The drum of a model yacht's sail winch winds two 0.8 mm lines, one in while the other goes out. In six turns it must move at least 420 mm of line, and hold 27.5 N with 0.35 N m at the shaft; at stall it takes 1.04 N m. Each line is nine turns long: the longest pulse winds eight, one more at each end than the usual six, and one is spare. It sits on a 25-tooth steel spline, 5.9 mm over the tips and 5.2 at the root, whose end face is the datum; 4 mm of it stands free above the fixed case, and an M3 screw goes in from above. Around it stands a fixed cover: its floor is 1.5 below the datum, with a collar of 10 mm bore up to the datum. The cover's wall measures 33 mm inside at the floor and 35 mm at the mouth, 11.5 above. Line must not slip past the drum. Water and sun reach it. 10,000 a year.

Measured across the line's centre, travel asks for turns of at least 22.3 mm on average, and the steady pull for at most 25.5 mm on any layer. A core of 25 mm would suit both only without the line's own thickness. With it, the line's centre would run 12.9 mm from the axis on the first layer, which leaves 27.1 N, and 15.3 mm on the fourth, where the usual six turns would end in a 2 mm groove with eight on the drum, which leaves 22.9 N of the 27.5. So the core is 21 mm across and its hollow 19, and each groove is 3 mm wide and takes the nine turns in three layers. The third layer, 12.5 mm from the axis, holds 28 N, and the usual six turns, the third to the eighth on the drum, move about 446 mm. At stall the line pulls 95 N on the first layer, against 81 N on a 25 mm core, and the seat's pull test must cover that.

Two grooves, each 3 mm wide, lie between three flanges. The flanges grow from 33 to 34.2 mm to follow the cover's taper, leaving about 0.3 mm, too little for the line. Each line passes a 1.4 mm hole in the core and is knotted inside; the holes lie on opposite sides.

It is moulded in PA6-GF30, with two slides for the grooves. The core is hollow, about 1 mm thick, joined to the hub by a web with four ribs, so it cools evenly.

The 9 mm hub passes the cover's collar and takes 3.7 mm of spline. At 1.04 N m the teeth bear about 15 MPa. The screw clamps a 1.5 mm seat on the shaft's end; that short seat must also resist tilting, which needs a pull test.

The model, in CadQuery:

```python
"""Drum. z = 0 is the hub's underside, 3.7 below the datum; the spline's end face meets the seat at z = 3.7."""

import math
import cadquery as cq

SPLINE_TEETH, SPLINE_D, SPLINE_ROOT_D = 25, 5.9, 5.2  # standard 25T servo spline
THREAD_D = 3
DRUM_H, DRUM_RECESS_D, HUB_D, HUB_H, HUB_BORE, DRUM_RIB_T, DRUM_RIB_H, RECESS_R = 15.2, 19, 9, 11.4, 6.1, 1, 1.8, 0.6
FLANGE_T, FLANGE_ZS, DRUM_FLOOR_Z = 1.1, (5.9, 10, 14.1), 6.9  # two equal grooves, for a closed loop
DRUM_CORE_D, FLANGE_DS = 21, (33, 33.7, 34.2)  # the core holds the steady pull on the third layer of line
DRUM_SOCKET_L, DRUM_SEAT_T, LINE_HOLE_D = 3.7, 1.5, 1.4


def spline_outline(grow=0.0):
    """The 25 serrations of the output, with a land at tip and root."""
    corners = [(d / 2 + grow, 2 * math.pi * (tooth + part) / SPLINE_TEETH) for tooth in range(SPLINE_TEETH)
               for d, part in ((SPLINE_ROOT_D, -0.4), (SPLINE_D, -0.1), (SPLINE_D, 0.1), (SPLINE_ROOT_D, 0.4))]
    return cq.Workplane("XY").polyline([(r * math.cos(turn), r * math.sin(turn)) for r, turn in corners]).close()


def half_section(*points):
    """The section of a round piece, from (diameter, height) points."""
    return cq.Workplane("XZ").polyline([(d / 2, z) for d, z in points]).close()


# Three flanges on a hollow core; the grooves open outward by their draft
outline = [(0, 0), (HUB_D - 0.2, 0), (HUB_D + 0.1, DRUM_FLOOR_Z), (DRUM_RECESS_D - 0.2, DRUM_FLOOR_Z), (DRUM_RECESS_D, FLANGE_ZS[0])]
for k, (d, z) in enumerate(zip(FLANGE_DS, FLANGE_ZS)):
    if k:
        outline += [(DRUM_CORE_D, FLANGE_ZS[k - 1] + FLANGE_T + 0.1), (DRUM_CORE_D, z - 0.1)]
    outline += [(d, z), (d, z + FLANGE_T)]
floor_z = DRUM_FLOOR_Z + FLANGE_T + 0.1
outline += [(DRUM_RECESS_D, DRUM_H), (DRUM_RECESS_D - 0.2, floor_z), (HUB_D + 0.1, floor_z), (HUB_D, HUB_H), (0, HUB_H)]
drum = (
    half_section(*outline)
    .revolve(360, (0, 0, 0), (0, 1, 0))
    .edges("%CIRCLE")
    .filter(lambda e: abs(e.Center().z - floor_z) < 0.01)
    .fillet(RECESS_R)
)
ribs = (
    cq.Workplane("XY", origin=(0, 0, floor_z))
    .polarArray((HUB_D + DRUM_RECESS_D) / 4, 75, 360, 4)
    .rect((DRUM_RECESS_D - HUB_D) / 2 + 0.6, DRUM_RIB_T)
    .extrude(DRUM_RIB_H)
)
drum = drum.union(ribs)

# Socket for the 25T spline and seat for the screw
drum = drum.cut(spline_outline(0.02).extrude(DRUM_SOCKET_L))
seat_z = DRUM_SOCKET_L + DRUM_SEAT_T
seat = half_section(
    (0, 0), (SPLINE_D + 0.3, 0), (THREAD_D + 0.4, 1.4), (THREAD_D + 0.4, seat_z),
    (HUB_BORE - 0.2, seat_z), (HUB_BORE, HUB_H), (0, HUB_H),
).revolve(360, (0, 0, 0), (0, 1, 0))
drum = drum.cut(seat)

# The line passes the core from each groove and is knotted inside
for side, z in zip((1, -1), FLANGE_ZS[1:]):
    line_hole = (
        cq.Workplane("YZ", origin=(side * DRUM_CORE_D / 2, 0, z - LINE_HOLE_D / 2 - 0.2))
        .circle(LINE_HOLE_D / 2)
        .extrude(2, both=True)
    )
    drum = drum.cut(line_hole)

result = drum
```
